If a robot's elbow runs away, two dogs on the lower arm must be caught through rubber. The part wanted here backs that rubber and passes the blow to the elbow housing.

Datum: the elbow axis; angles from the forearm's direction, positive upward; heights from the housing's flat aluminium ledge, which spans radius 126 to 164 and begins at −163°.

- The dogs reach radius 135, at heights from 4.5 to 41 mm. At the two ends of travel the centre line of one stands at −192°, of the other at −108°.
- The arm's hub turns inside radius 96.
- Reducer screw heads stand 2 mm above the ledge, out to radius 120.5.
- Each blow is 145 J. The rubber gives about 22 mm and stiffens as it is squeezed, so the force ends at about 17 kN, over two and a half times its mean, near radius 118.
- Workshop air with oil mist; 300 a year.

The two dogs arrive 84° apart, so one tooth midway, at −150°, can back rubber on both sides. It reaches in to radius 106, 10 mm clear of the hub, and stands 38.1 mm high to cover most of the dogs' height.

The tooth is 22 mm wide. At its root the stress is 17 kN × 21 mm / (38.1 × 22² / 6) = about 116 MPa, which C45 bears easily. Its inner corners have 7 mm radii.

A curved bar, 19 mm thick and from radius 139 to 163, spreads the blow and clears the dogs' tips by 4 mm. Two 8 mm dowels, 40° apart, take the shear; three M8 screws clamp. Inside radius 123 the tooth is relieved by 3.5 mm, over the screw heads.

The blank is plasma cut from plate. Milling lowers the bar, and both dowel holes are reamed in one set-up. Yellow zinc keeps off rust.

The model, in CadQuery:

```python
"""J3 stop block."""

import math
import cadquery as cq

RANGE = {"J1": (-150, 150), "J2": (-90, 70), "J3": (-55, 105), "J4": (-180, 180), "J5": (-115, 115), "J6": (-360, 360)}
OVERTRAVEL = 3  # degrees from a limit of J1, J2 or J3 to its buffer
DOWEL_HOLES = (10, 12)
CLEARANCE = {3: 3.4, 4: 4.5, 5: 5.5, 6: 6.6, 8: 9, 10: 11, 12: 13.5, 16: 17.5, 20: 22}


def polar(radius, angle, centre=(0, 0)):
    return centre[0] + radius * math.cos(math.radians(angle)), centre[1] + radius * math.sin(math.radians(angle))


J3_DOG_GAP = 84  # degrees of a turn that the buffer and the two dogs' halves take
J3_STOP_RADII = (139, 163)
J3_STOP_ANGLES = (-162, -79)
J3_STOP_T = 19
J3_TOOTH, J3_TOOTH_T, J3_TOOTH_ANGLE = (106, 22), 38.1, -RANGE["J3"][1] - OVERTRAVEL - J3_DOG_GAP / 2  # its tip's radius and its width; its height
J3_BUFFER_LIFT, J3_RELIEF_R = 3.5, 123  # the buffer, and the tooth inside this radius, clear the heads of the case screws
J3_STOP_BOLTS, J3_STOP_DOWELS = ([polar(sum(J3_STOP_RADII) / 2, angle) for angle in angles] for angles in ((J3_TOOTH_ANGLE - 8, J3_TOOTH_ANGLE + 14, -100), (J3_TOOTH_ANGLE, -110)))


def sector(radii, angles):
    middle = sum(angles) / 2
    return (
        cq.Workplane("XY")
        .moveTo(*polar(radii[0], angles[0]))
        .threePointArc(polar(radii[0], middle), polar(radii[0], angles[1]))
        .lineTo(*polar(radii[1], angles[1]))
        .threePointArc(polar(radii[1], middle), polar(radii[1], angles[0]))
        .close()
    )


def j3_stop_blank():
    """A curved bar, with a tooth that reaches into the dogs' way."""
    tip, width = J3_TOOTH
    root = J3_STOP_RADII[0] + 8 + width / 2
    tooth = (
        cq.Workplane("XY")
        .transformed(rotate=(0, 0, J3_TOOTH_ANGLE))
        .center((tip + root) / 2, 0)
        .slot2D(root - tip, width)
        .extrude(J3_TOOTH_T)
    )
    corner = polar(J3_STOP_RADII[0], J3_TOOTH_ANGLE)
    return (
        sector(J3_STOP_RADII, J3_STOP_ANGLES)
        .extrude(J3_TOOTH_T)
        .union(tooth)
        .edges("|Z")
        .filter(lambda e: math.dist((e.Center().x, e.Center().y), corner) < width / 2 + 1)
        .fillet(7)
    )


beside = (
    cq.Workplane("XY")
    .transformed(offset=(0, 0, J3_STOP_T), rotate=(0, 0, J3_TOOTH_ANGLE))
    .pushPoints([(0, side * (J3_TOOTH[1] / 2 + 100)) for side in (1, -1)])
    .rect(400, 200)
    .extrude(J3_TOOTH_T - J3_STOP_T)
)
relief = cq.Workplane("XY").circle(J3_RELIEF_R).extrude(J3_BUFFER_LIFT)
screws = cq.Workplane("XY").pushPoints(J3_STOP_BOLTS).circle(CLEARANCE[8] / 2).extrude(J3_STOP_T)
dowels = cq.Workplane("XY").pushPoints(J3_STOP_DOWELS).circle(8 / 2).extrude(DOWEL_HOLES[1])

result = j3_stop_blank().cut(beside).cut(relief).cut(screws).cut(dowels)
```
